We need a guard over the belt drive on each flank of an underwater pool robot. Take the pinion's axis on the side plate's outer face as datum, with distances outward from that face.

Two pulleys turn at ±150 mm along the robot. Their cheeks are 52 mm across, 13.5 to 15 out; belts and wheels reach 25 out. The pinion's screw head reaches 30.2. The plate offers two bosses at (±94, 9 up), 20 high, with pilots for 3.5 mm screws. Two locating ribs, 230 long and 2.5 high, have outer faces 27.2 above and below the axis.

The shell's skirt is 32 above the axis and the pool floor 46 below. Stay within 50 outward, and within ±196 lengthwise so that the rollers meet a wall first.

The space inside floods and must drain. Expect knocks from pool walls, sun and chlorine. Owners remove the guard to change belts. Make 40,000 a year.

The guard must wrap two pulleys closely, take knocks and come off easily. A moulded ASA shell with 2.5 mm walls does this and stands sunlight.

Its outline is a slot shape 360 × 60 mm, concentric with the pulleys, and it stands 37 mm off the plate. That leaves about 1 mm round the pulley cheeks and 2.8 mm over the pinion's screw head. Two degrees of draft let it leave the mould. A 15 mm edge radius lets it glance off a wall.

Two wells carry the screw heads down to the plate's bosses, 20 mm out, so the screws clamp 2.5 mm of plastic on solid support and do not bow the face.

The rim fits round the locating ribs with 0.3 mm to spare. Four notches in it, 16 mm wide and 3 high, let air out at the top and water through at the bottom. The outer face has a groove 1.5 mm deep.

The model, in OpenSCAD:

```openscad
/*
Track cover.

The origin lies on the pinion's axis in the robot's middle plane: x runs along the robot, y up and z outward.
The side plate's outer face, from which the brief measures, is at z = 160 (COVER_IN).
*/

$fn = 96;
eps = 0.01;

WALL = 2.5;
THICK = 3;
DRAFT = 0.7;
CLEAR = 3.9;
AXLE_Y = 150;
SIDE_X = 157;
COVER_IN = SIDE_X + THICK;
COVER_OUT = 197;
COVER_R = 30;
COVER_EDGE = 15;
COVER_DRAFT = 2;
GROOVE_L = 322;
GROOVE_W = 15;
GROOVE_DEPTH = 1.5;
COVER_SCREWS = [[-94, 9], [94, 9]];
COVER_SEAT = 180;

function lean(height, draft = DRAFT) = height * tan(draft);

// A cone of diameter d at its upper end, start, that narrows down to end.
module cone(d, start, end, draft = DRAFT) {
    height = start - end;
    translate([0, 0, end])
        cylinder(h = height, r1 = d / 2 - lean(height, draft), r2 = d / 2);
}

// A block that narrows upwards from its full size at start.
module slab(length, width, start, end, draft = DRAFT) {
    inward = 2 * lean(end - start, draft);
    translate([0, 0, start])
        linear_extrude(height = end - start,
                       scale = [(length - inward) / length, (width - inward) / width])
            square([length, width], center = true);
}

// Stretches a round body into a stadium with its end centres at x = -reach and reach.
module stadium(reach) {
    hull()
        for (side = [-1, 1])
            translate([side * reach, 0, 0])
                children();
}

// Half section of the cover's rounded end, with the outer edge filleted.
module end_profile(inset, below) {
    r = COVER_EDGE - inset;
    top = COVER_OUT - inset;
    foot = COVER_R - inset;
    arc_z = top - r;
    arc_x = foot - lean(arc_z - COVER_IN, COVER_DRAFT) - r / cos(COVER_DRAFT);
    steps = 24;
    polygon(concat(
        [[0, COVER_IN - below], [foot + lean(below, COVER_DRAFT), COVER_IN - below]],
        [for (i = [0 : steps])
            let (a = COVER_DRAFT + (90 - COVER_DRAFT) * i / steps)
            [arc_x + r * cos(a), arc_z + r * sin(a)]],
        [[0, top]]
    ));
}

module cover_body(inset, below = 0) {
    difference() {
        stadium(AXLE_Y)
            rotate_extrude()
                end_profile(inset, below);
        stadium((GROOVE_L - GROOVE_W) / 2)
            cone(GROOVE_W + 2 * inset, COVER_OUT + 1 - inset, COVER_OUT - GROOVE_DEPTH - inset, 30);
    }
}

// Notches in the rim that let air out at the top and water in at the bottom.
module cover_vents() {
    wider = 2 * lean(eps, 5);
    for (end = [-1, 1], side = [-1, 1])
        translate([end * 130, side * COVER_R, 0])
            slab(16 + wider, 8 + wider, COVER_IN - eps, COVER_IN + 3, draft = 5);
}

module cover() {
    difference() {
        union() {
            difference() {
                cover_body(0);
                cover_body(WALL, below = eps);
                cover_vents();
            }
            for (at = COVER_SCREWS)
                translate(at)
                    cone(12, COVER_OUT - 2, COVER_SEAT);
        }
        for (at = COVER_SCREWS)
            translate(at) {
                cone(7.8 + 2 * lean(eps), COVER_OUT + eps, COVER_SEAT + WALL);
                translate([0, 0, COVER_SEAT - eps])
                    cylinder(h = WALL + 2 * eps, d = CLEAR);
            }
    }
}

cover();
```
